- The finger button on a television's mains switch.
- Datum: the end of the switch's stem, on its axis; forward is toward the finger.
- Stem: plastic, 3.3 mm square; moves 3 mm rearward against 6 N and springs back.
- Front panel: hole of 15.5 mm, outer skin 2.0 behind the datum, inner face 5.5 behind. The hole may sit slightly off the stem's axis.
- The button must stay reachable when pressed, and must not come out through the front if it works loose.
- Close to mains contacts: insulating, no spread of flame.
- Visible; 200,000 a year.

A button that cannot be pulled out needs a rim larger than its hole. The rim is 17.2 mm across against 15.5, and lies 1.8 mm behind the panel's inner face at rest, so it never rubs. The button is fitted to the stem before switch and panel come together.

The body is 13.6 mm across at the front and thickens slightly rearward. About 0.8 mm is free all round for misalignment. It stands 3.6 mm proud of the skin, so a full 3 mm stroke still leaves 0.6 mm showing.

It is moulded in ABS V0, which insulates, resists flame and looks good. The inside is hollow, with walls of about 1.5 mm. A central square sleeve has a socket 6 mm deep and 3.4 mm square, with a thin crush rib along each flat. Opposite crests are 3.22 mm apart, a light press fit on the stem. The 1.6 mm front rests on the stem's end and passes on the push.

The sleeve is 5.4 mm square outside at the front, so its walls are 1 mm thick where they join the 1.6 mm front, about the limit for a face without sink marks. A round post 6.8 mm across with a plain 3.22 mm socket would have walls up to 1.8 mm thick there, and a ring would be likely to show.

The ribs are there because 0.08 mm of interference on four full flats is too tight: reckoned as a round sleeve, such a post would grip the stem with about 22 MPa, which takes some 300 N to push on and strains the ABS by nearly 2%, close to yield. With ribs only the crests are squeezed, by 0.04 mm each, and the four touch the stem on about 1.6 mm² in all. Even at 90 MPa, twice the yield stress of ABS, and a friction of 0.3 the button goes on with about 43 N. The ribs begin 1 mm inside the socket's mouth, so the stem is guided before it meets them.

The part in FreeCAD (millimetres):

```python
"""Power button. Its origin is the end of the switch's stem; its rim keeps it behind the cabinet's front."""

import FreeCAD as App
import Part
from FreeCAD import Vector

DRAFT = 1 / 50
BUTTON_D = 14
BUTTON_L = 8.5
BUTTON_RIM = 17.2
STEM = 3.3
SLEEVE = 5.4  # outside, at the front: walls of 1 mm leave no sink marks
SOCKET = STEM + 0.1
CRESTS = STEM - 0.08  # between opposite crush ribs


def post(diameter, y_from, y_to, draft):
    """A round boss along y that thickens from y_from to y_to."""
    r = diameter / 2
    length = y_from - y_to
    return Part.makeCone(r, r + length * draft, length, Vector(0, y_from, 0), Vector(0, -1, 0))


def square(side, y):
    """A square wire across y, centred on the axis."""
    s = side / 2
    return Part.makePolygon(
        [Vector(-s, y, -s), Vector(s, y, -s), Vector(s, y, s), Vector(-s, y, s), Vector(-s, y, -s)]
    )


# A square sleeve that thickens toward the front
sleeve = Part.makeLoft([square(SLEEVE, 0), square(SLEEVE - 12 * DRAFT, -6)], True, True)

# The stem's socket, less a crush rib along each flat; the ribs begin 1 mm inside its mouth
socket = Part.makeBox(SOCKET, 6, SOCKET, Vector(-SOCKET / 2, -6, -SOCKET / 2))
x = CRESTS / 2 + 0.3
outline = Part.makePolygon(
    [Vector(x - 0.3, 0, 0), Vector(x, 0, 0.3), Vector(x + 0.3, 0, 0), Vector(x, 0, -0.3), Vector(x - 0.3, 0, 0)]
)
rib = Part.Face(outline).extrude(Vector(0, -5, 0))
for angle in (0, 90, 180, 270):
    socket = socket.cut(rib.rotated(Vector(0, 0, 0), Vector(0, 1, 0), angle))

button = post(BUTTON_D - 0.4, 1.6, -BUTTON_L, 0.015)
front_edges = [e for e in button.Edges if e.BoundBox.YMin > 1.5]
button = button.makeFillet(1.5, front_edges)
button = button.fuse(Part.makeCylinder(BUTTON_RIM / 2, 1.2, Vector(0, -BUTTON_L, 0), Vector(0, 1, 0)))
button = button.cut(post(BUTTON_D - 3.4, 0, -BUTTON_L, 0.015))
button = button.fuse(sleeve)
button = button.cut(socket)

result = button.removeSplitter()
Part.show(result)
```
